A spray lance is carried ahead of a cleaning drone by this bow, which stands on the two front legs. From the middle of the front cross tube, with the nose towards -y and z up, split tee clamps sit on the legs at (±225, -16, -63); each takes a 30 mm tube at a right angle to a leg that runs along (±0.31, -0.23, -0.92). The tank's filler ends at y = -162, and a hand needs 100 mm in front of it. The lance hangs at the centre from two welded aluminium brackets, with its nozzle at y = -1,812; allow 50 N there from any side. It works in spray, and 100 are built a year.

Pushed up or down at the nozzle, 50 N acts 1.8 m ahead of the legs: 90 N m, or 45 N m in each clamp. A tube of 30 x 2 mm, which the clamps call for in diameter, then bears 45,000 / 1,155 = 39 MPa, before the lance's own weight.

One tube makes the whole bow. From each leg it runs 276 mm forward, at a right angle to the leg and so rising a little, to a cross piece at y = -300. That leaves 123 mm between filler and tube for a hand. Each end stops 1 mm short of the leg's surface, so the clamp closes freely.

The material is 6061, bent soft round a 60 mm radius, twice the tube's diameter. The brackets are welded on before the bow is aged, so the heat treatment also restores some strength beside the welds. 6061 stands the spray uncoated.

The part in CadQuery (millimetres):

```python
"""Lance bow."""

import math
import cadquery as cq

X = cq.Vector(1, 0, 0)


def polar(r, degrees):
    return r * math.cos(math.radians(degrees)), r * math.sin(math.radians(degrees))


def tan(degrees):
    return math.tan(math.radians(degrees))


ARMS = 8
ARM_Z = 615
HINGE_R = 298
AZIMUTHS = [360 / ARMS * (k + 0.5) for k in range(ARMS)]
FORK_H = 68
FORK_MID = -27
PLATE_T = 3
FLOOR_Z = ARM_Z - FORK_H / 2
LEG_D = 30
LEG_BEND = 60
LEG_SPLAY = 18.5
FOOT_X = 385
FOOT_Y = 385
SADDLE_T = 6
SADDLE_X, BAR_Y = polar(HINGE_R + FORK_MID, AZIMUTHS[1])
BAR_Z = FLOOR_Z - PLATE_T - SADDLE_T - LEG_D / 2
BAR_X = FOOT_X - (BAR_Z - LEG_D / 2) * tan(LEG_SPLAY)
LEG_PATH = [(FOOT_X, 0, LEG_D / 2), (FOOT_X, -FOOT_Y, LEG_D / 2), (BAR_X, -BAR_Y, BAR_Z), (-BAR_X, -BAR_Y, BAR_Z), (-FOOT_X, -FOOT_Y, LEG_D / 2), (-FOOT_X, 0, LEG_D / 2)]
BOW_WALL, BOW_Y, TEE_DROP = 2, -300, 68  # from the front cross tube; down the leg from its corner
LEG_WAY = (cq.Vector(LEG_PATH[1]) - cq.Vector(LEG_PATH[2])).normalized()
TEE_AT, BOW_X = X * BAR_X + LEG_WAY * TEE_DROP, BAR_X + (TEE_DROP - BOW_Y * LEG_WAY.y) / LEG_WAY.x  # the bow leaves the leg at a right angle
BOW_WAY = (cq.Vector(BOW_X, BOW_Y, 0) - TEE_AT).normalized()
BOW_END = TEE_AT + BOW_WAY * (LEG_D / 2 + 1)
BOW_PATH = [BOW_END.toTuple(), (BOW_X, BOW_Y, 0), (-BOW_X, BOW_Y, 0), (-BOW_END.x, BOW_END.y, BOW_END.z)]


def pipe(points, radius, d, wall):
    points = [cq.Vector(p) for p in points]
    path = cq.Wire.makePolygon(points).fillet(radius)
    return (
        cq.Workplane(cq.Plane(origin=points[0], normal=points[1] - points[0]))
        .circle(d / 2)
        .circle(d / 2 - wall)
        .sweep(path)
    )


result = pipe(BOW_PATH, LEG_BEND, LEG_D, BOW_WALL)
```
